The thumb pushes this control down to drop the tips of a hand pipette. It rides on a steel tab that comes out of the handle's front, and must stay on when it is pulled or knocked.

Datum: the tab's upper face for heights, the handle's axis for depths. The tab is 7 mm wide and 1.5 thick, ends 22.3 mm out, and has a 2.0 mm hole centred 18.8 out. The handle's front is convex: 16.3 out on the centre line and about 12 out at 10.5 to either side. The control travels 6 mm down over it without rubbing.

A display window ends 11.3 below the datum and must be clear at rest. A dial 18.8 mm across starts 11.1 above the datum, on the axis; the thumb has to fit below it.

Normal force is about 23 N, abuse 60 N. Hands are gloved, and the surface is wiped with ethanol. Yearly need: 6,000.

A thumb that presses 23 N many times a day wants a broad, rounded surface, so the button is about 20 mm wide at the handle and narrows to a rounded nose. Its underside is a saddle that follows the handle 0.3 mm clear, so it slides without rubbing. A hollow of 14 mm radius under the nose thins the overhang.

I mould it in acetal, which slides well and is tough enough for a press fit. The socket is 0.06 mm tighter than the tab in width and in thickness. A shallow bead on its wall snaps into the tab's hole, so a pull has to spring the bead out first.

A solid button would sink at the surface. The inside is therefore cored, with walls of about 2 mm outside, 1.5 mm behind the hollow and 1.3 mm round the socket. The core stops short of the nose, though, which stays 3.5 mm thick in front of the socket and can still sink. The gate must therefore feed the nose directly, from the hollow under it, so that this thick part packs out.

Saddle, socket and hollow inside are all open toward the handle, but the bead is an undercut of 0.17 mm. A single core would hold the socket's wall from both sides and scrape the bead off as it draws. The mould therefore needs a separate blade for the socket, 6.94 by 1.44 mm, which draws only when the core is clear of the socket's walls and they can spring.

The part in FreeCAD (millimetres):

```python
"""Ejector button.

Y runs up the handle's axis and Z out to the front. The brief's datum, the tab's upper face, lies at Y = 183.3.
"""

import math

import FreeCAD as App
import Part
from FreeCAD import Vector

DRAFT = 0.6
PUSH_T = 1.5
PUSH_W = 7
PUSH_TAB_Y = 183.3
PUSH_TAB_Z = 22.3
TAB_HOLE_D, TAB_HOLE_Z, BEAD = 2, 18.8, 0.2  # the button's bead sits in this hole
BUTTON = [(9, 10.8, 174, 188.2), (16, 9.6, 174.7, 188), (20, 7.6, 177, 187.2), (23.5, 5, 179.4, 185.9), (25.8, 2.6, 181.2, 184.4)]
DISH_R, DISH_AT = 14, Vector(0, 166.9, 28.2)  # under the button's nose
NUT_Y = 75
NUT_H = 10
BODY_Y = NUT_Y + NUT_H
HANDLE = [((BODY_Y, -13), (BODY_Y, 12), 11, 12, 0.62), ((90, -13.15), (90, 12.4), 10.9, 12.25, 0.62), ((99, -13.4), (99, 13.1), 10.7, 12.7, 0.62),
          ((112, -13.75), (112, 14.05), 10.4, 13.3, 0.63), ((128, -14.15), (128, 15), 10, 13.9, 0.64), ((144, -14.5), (146, 15.65), 9.5, 14.3, 0.65),
          ((156, -14.75), (162, 16), 9, 14.7, 0.66), ((164, -15), (177, 16.2), 8.5, 15.8, 0.68), ((169.3, -15.5), (191, 16.4), 7.7, 17.8, 0.7),
          ((172.6, -16.6), (205, 16.4), 6.8, 20.5, 0.72), ((174.4, -18.8), (218, 13), 6, 23, 0.74), ((175, -22), (227, 0), 5.5, 23, 0.74),
          ((173.6, -27.5), (227, -20), 5.2, 22, 0.74), ((170.3, -34), (220, -40), 5, 20, 0.74), ((167, -39), (213, -52), 5, 19, 0.74), ((164.5, -42.5), (208, -58), 5, 18, 0.74)]
FRONT_FULLNESS = 0.63


def slab(x, y, z):
    """A block between pairs of coordinates."""
    (x0, x1), (y0, y1), (z0, z1) = sorted(x), sorted(y), sorted(z)
    return Part.makeBox(x1 - x0, y1 - y0, z1 - z0, Vector(x0, y0, z0))


def rib(x, y, z0, z1, draft=DRAFT):
    """A block that narrows by the draft from z0 toward z1."""
    (x0, x1), (y0, y1) = sorted(x), sorted(y)
    wires = []
    for z in (z0, z1):
        t = abs(z - z0) * math.tan(math.radians(draft))
        wires.append(Part.makePolygon([Vector(x0 + t, y0 + t, z), Vector(x1 - t, y0 + t, z), Vector(x1 - t, y1 - t, z),
                                       Vector(x0 + t, y1 - t, z), Vector(x0 + t, y0 + t, z)]))
    return Part.makeLoft(wires, True, True)


def half_width(p):
    """The handle widens toward the top, and the hook narrows toward its end."""
    return 11.5 + 0.04 * (p.y - BODY_Y) - 0.00011 * (p.y - BODY_Y) ** 2 - max(-p.z - 12, 0) ** 2 / 240 + max(-p.z - 4, 0) * max(p.y - 182, -5) / 800


def bezier(poles):
    curve = Part.BezierCurve()
    curve.setPoles(poles)
    return curve.toShape()


def handle_form(inset):
    """The handle, with the hook at the back of its top, in one loft, inset from the skin; a negative inset grows it."""
    sections = []
    for rear, front, rear_depth, front_depth, full in HANDLE:
        a, d = Vector(0, *rear), Vector(0, front[0], front[1] - inset)
        way = (d - a).normalize()
        a = a + way * inset
        b, c = a + way * (rear_depth - inset), d - way * (front_depth - inset)
        edges = []
        for s in (1, -1):
            def out(p, share=1):
                return p + Vector(s * share * (half_width(p) - inset), 0, 0)

            side = (out(c) - out(b)) * (1 / (c - b).Length)
            back, ahead = side * (full * (b - a).Length), side * (FRONT_FULLNESS * (d - c).Length)
            curves = [[a, out(a, full), out(b) - back, out(b)],
                      [out(b), out(b) + back * (1 / 9), out(c) - ahead * (1 / 9), out(c)],
                      [out(c), out(c) + ahead, out(d, FRONT_FULLNESS), d]]
            if s < 0:  # back round to the rear
                curves = [poles[::-1] for poles in reversed(curves)]
            edges += [bezier(poles) for poles in curves]
        sections.append(Part.Wire(edges))
    return Part.makeLoft(sections, True, False, False, 8)


def rounded_rectangle(x, y0, y1, z, r):
    corners = [(x - r, y0 + r, 270), (x - r, y1 - r, 0), (r - x, y1 - r, 90), (r - x, y0 + r, 180)]
    arcs = [Part.makeCircle(r, Vector(cx, cy, z), Vector(0, 0, 1), angle, angle + 90) for cx, cy, angle in corners]
    edges = []
    for before, arc in zip(arcs[-1:] + arcs[:-1], arcs):
        edges += [Part.makeLine(before.Vertexes[-1].Point, arc.Vertexes[0].Point), arc]
    return Part.Wire(edges)


def button_form(inset, rows):
    wires = [rounded_rectangle(half - inset, y0 + inset, y1 - inset, z, 0.45 * (y1 - y0 - 2 * inset)) for z, half, y0, y1 in rows]
    return Part.makeLoft(wires, True, False, False, 8)


# cored round the socket of the steel tab
room = button_form(2.2, BUTTON[:3])
room = room.cut(Part.makeSphere(DISH_R + 1.5, DISH_AT))
room = room.cut(rib((-PUSH_W / 2 - 1.3, PUSH_W / 2 + 1.3), (PUSH_TAB_Y - PUSH_T - 1.3, PUSH_TAB_Y + 1.3), PUSH_TAB_Z, 8))

part = button_form(0, BUTTON)
top = max(part.Faces, key=lambda f: f.CenterOfMass.z)
part = part.makeFillet(0.9, top.Edges)
part = part.cut(Part.makeSphere(DISH_R, DISH_AT))
part = part.cut(room)
part = part.cut(handle_form(-0.3))
part = part.cut(slab((0.03 - PUSH_W / 2, PUSH_W / 2 - 0.03), (PUSH_TAB_Y - PUSH_T + 0.03, PUSH_TAB_Y - 0.03), (8, PUSH_TAB_Z)))
part = part.fuse(Part.makeCone(0.5, TAB_HOLE_D / 2 - 0.15, BEAD, Vector(0, PUSH_TAB_Y - BEAD, TAB_HOLE_Z), Vector(0, 1, 0)))

result = part
Part.show(result)
```
